- In each joint of a camera gimbal, this part joins a flat motor to the cover and holds the driver board.
- Datum: motor axis and the motor's seat; z away from the motor, y toward the neck.
- Motor: 27 mm across; spigot 15.96 mm, 3 mm long; M1.6 threads on a 9.8 mm radius at 90°, 210° and 330°. Its leads, with a 3.7 × 1.2 mm plug, come up at 10.1 mm radius, 63°.
- A stop plate of 7.9 mm radius turns between z 3.4 and 4.9.
- Cover: meets at z 5.8; 27 mm wide with a round end, narrowing from y 20.2 to y 25 to a neck of 21 mm, end at y 29.8; walls 1.2 mm. Countersunk M2 screws come down on a 10.3 mm radius at 30°, 150° and 270°; M1.6 threads lie at (±11, 17).
- Driver board: underside at z 9.8, holes at (±9.3, 12).
- Wires enter at the neck's end, through a gap 7 mm wide. The next arm is bolted to the cover's end.
- Load: 1 N·m about the axis. 15,000 a year.

Threads, a locating bore and thin floors meet in one shallow piece, so it is milled from 6061-T6, tumbled and anodised.

A 16 mm bore takes the motor's spigot. Round it a cup of 11.5 mm radius leaves a floor of 1.5 mm under the three motor screws, which carry 34 N each at 1 N·m (1000 / 9.8 / 3). Ribs in the cup hold the M2 threads; their noses stand 8.3 mm from the axis, 0.4 mm clear of the stop plate.

A channel 14.4 mm wide gives the wires room in the neck, over a 1.1 mm floor. A 4.4 × 2.2 mm slot passes the motor's plug.

Two posts of 3.2 mm lift the board to its height. Two arcs, 0.8 mm high, locate the cover sideways and toward the neck; its countersunk screws hold it the other way, and keys beside the posts stop it from turning. The neck ends 0.1 mm short of the cover, so that the next arm seats on the cover's end alone.

The model, in build123d:

```python
"""Housing. The motor's seat lies at z = 12.8 here, so take 12.8 off for heights from the seat."""

import math
from build123d import *

M2 = 2
M16, M16_CLEAR, M16_CORE, M16_BORE = 1.6, 1.8, 1.25, 3.3
TRIAD = (30, 150, 270)  # cover screws
BETWEEN = (90, 210, 330)  # motor screws
MOTOR_D = 27
MOTOR_R = MOTOR_D / 2
SEAT_Z = 12.8
PLAY, LEAD_IN = 0.04, 0.3  # gap between the lips and the cover's wall, and the chamfer of the bore
SPIGOT_D = 16
FLOOR_Z = 14.3
MOTOR_PCR = 9.8
LEAD_W, LEAD_D, LEAD_R, LEAD_ANGLE = 4.4, 2.2, 10.1, 63  # slot that passes the motor's leads with their plug
PLATE_Z = 15.8
SPLIT_Z = 18.6
SHOULDER_Y, NECK_Y, END_Y, NECK_W, NECK_BLEND = 20.2, 25, 29.8, 21, 3.2
PLATE_CHAMFER = 1.2
BOSS_BLEND = 2.5
RUN_OUT_R, RUN_OUT_H = 16.3, 0.3  # the plate's chamfer runs out round the blend, whose foot it skims
COVER_PCR = 10.3
SIDE_SCREW = (11, 17)
WALL = 1.2
CORNER_R = 1.6
PILLAR_W = 4.2
SIDE_BORE_Z = 17.5
NOTCH_W = 7
CUP_R, CHANNEL_W, CHANNEL_Y, CHANNEL_Z = 11.5, 14.4, 27, 16.9
LIP_H, LIP_ARC, END_RELIEF = 0.8, 56, 0.1
POST, POST_D, POST_THREAD, POST_DRILL = (9.3, 12), 3.2, 2.8, 3.8
DRIVER_Z = 22.6
LOW = (Align.CENTER, Align.CENTER, Align.MIN)


def polar(r, angle):
    return r * math.cos(math.radians(angle)), r * math.sin(math.radians(angle))


def circle_of(r, angles):
    return [polar(r, a) for a in angles]


def both(x, y):
    return [(x, y), (-x, y)]


def level(z):
    return Plane.XY.offset(z)


def near(shapes, *points):
    return [min(shapes, key=lambda s: (s.center() - Vector(*p)).length) for p in points]


def ribs(r, angles, width):
    """Round-nosed bosses that run outward from a circle into the wall."""
    with BuildSketch() as sketch:
        for angle in angles:
            SlotCenterPoint(polar(r + width, angle), polar(r, angle), width)
    return sketch.sketch


def milled(room, r=CORNER_R):
    """A pocket with the corners that a cutter leaves."""
    cores = [w for face in room.faces() for w in [face.outer_wire().offset_2d(-r)]]
    return Sketch([Face(w.offset_2d(r)) for w in cores])


def lead_slot():
    with BuildSketch() as sketch:
        with Locations(polar(LEAD_R, LEAD_ANGLE)):
            SlotOverall(LEAD_W, LEAD_D, rotation=LEAD_ANGLE + 90)
    return sketch.sketch


def case_outline(inset=0, end=END_Y):
    side = [(MOTOR_R, 0), (MOTOR_R, SHOULDER_Y), (NECK_W / 2, NECK_Y), (NECK_W / 2, end)]
    with BuildSketch() as sketch:
        with BuildLine():
            CenterArc((0, 0), MOTOR_R, 180, 180)
            Polyline(*side, *[(-x, y) for x, y in side[::-1]])
        make_face()
        fillet(near(sketch.vertices(), *both(NECK_W / 2, NECK_Y)), NECK_BLEND)
        if inset:
            offset(amount=-inset)
    return sketch.sketch


def housing_cup():
    with BuildSketch() as sketch:
        Circle(CUP_R)
        add(ribs(COVER_PCR, TRIAD, PILLAR_W - 0.2), mode=Mode.SUBTRACT)
    return milled(sketch.sketch)


def housing_channel():
    with BuildSketch() as sketch:
        with Locations((0, SPIGOT_D / 2 - 1)):
            RectangleRounded(CHANNEL_W, CHANNEL_Y - SPIGOT_D / 2 + 1, 2 * CORNER_R, align=(Align.CENTER, Align.MIN))
        with Locations((0, END_Y)):
            Rectangle(NOTCH_W, 2 * NOTCH_W)
    return sketch.sketch


def housing_lips():
    """Two arcs locate the cover sideways and toward the neck, and two keys at the board's posts clock it."""
    outer = MOTOR_R - WALL - PLAY
    with BuildSketch() as sketch:
        for angle in BETWEEN[1:]:
            with BuildLine():
                arc = CenterArc((0, 0), (outer + CUP_R) / 2, angle - LIP_ARC / 2, LIP_ARC)
            SlotArc(arc, outer - CUP_R - 0.002)
        for side in (1, -1):
            a, b = side * POST[0], side * (outer - POST_D / 2)
            SlotCenterPoint(((a + b) / 2, POST[1]), (a, POST[1]), POST_D)
    return sketch.sketch


def chamfer_outline():
    """The plate's chamfer follows its sides, and leaves them where the blend begins."""
    with BuildSketch() as sketch:
        add(case_outline(end=END_Y + NECK_BLEND + 1))
        Circle(RUN_OUT_R)
    return sketch.sketch


with BuildPart() as housing:
    extrude(level(PLATE_Z - RUN_OUT_H) * chamfer_outline(), SPLIT_Z - PLATE_Z + RUN_OUT_H)
    chamfer(housing.edges().group_by(Axis.Z)[0], PLATE_CHAMFER + RUN_OUT_H)
    with Locations(level(SEAT_Z)):
        Cylinder(RUN_OUT_R - PLATE_CHAMFER - RUN_OUT_H, PLATE_Z - SEAT_Z, align=LOW)
    with BuildSketch(Plane.XZ) as relief:
        Polygon((MOTOR_R, 0), (2 * END_Y, 0), (2 * END_Y, PLATE_Z), (MOTOR_R, PLATE_Z), align=None)
        fillet(near(relief.vertices(), (MOTOR_R, PLATE_Z)), BOSS_BLEND)
    revolve(axis=Axis.Z, mode=Mode.SUBTRACT)
    extrude(case_outline(end=END_Y - END_RELIEF), SPLIT_Z, mode=Mode.INTERSECT)
    extrude(level(SPLIT_Z) * housing_lips(), LIP_H)
    with Locations(level(SPLIT_Z)), Locations(*both(*POST)):
        Cylinder(POST_D / 2, DRIVER_Z - SPLIT_Z, align=LOW)
    extrude(level(FLOOR_Z) * housing_cup(), SPLIT_Z - FLOOR_Z, mode=Mode.SUBTRACT)
    extrude(level(CHANNEL_Z) * housing_channel(), SPLIT_Z - CHANNEL_Z, mode=Mode.SUBTRACT)
    Hole(SPIGOT_D / 2)
    with Locations(level(SEAT_Z)):
        Cone(SPIGOT_D / 2 + LEAD_IN, SPIGOT_D / 2, LEAD_IN, align=LOW, mode=Mode.SUBTRACT)
    with Locations(*circle_of(MOTOR_PCR, BETWEEN)):
        Hole(M16_CLEAR / 2)
    extrude(lead_slot(), FLOOR_Z, mode=Mode.SUBTRACT)
    with Locations(*circle_of(COVER_PCR, TRIAD)):
        Hole(M2 / 2)
    with Locations(Plane((0, 0, PLATE_Z), x_dir=(-1, 0, 0), z_dir=(0, 0, -1))), Locations(*both(*SIDE_SCREW)):
        CounterBoreHole(M16_CLEAR / 2, M16_BORE / 2, SIDE_BORE_Z - PLATE_Z)
    with Locations(level(DRIVER_Z)), Locations(*both(*POST)):
        Hole(M16 / 2, POST_THREAD)
        Hole(M16_CORE / 2, POST_DRILL)

result = housing.part
```
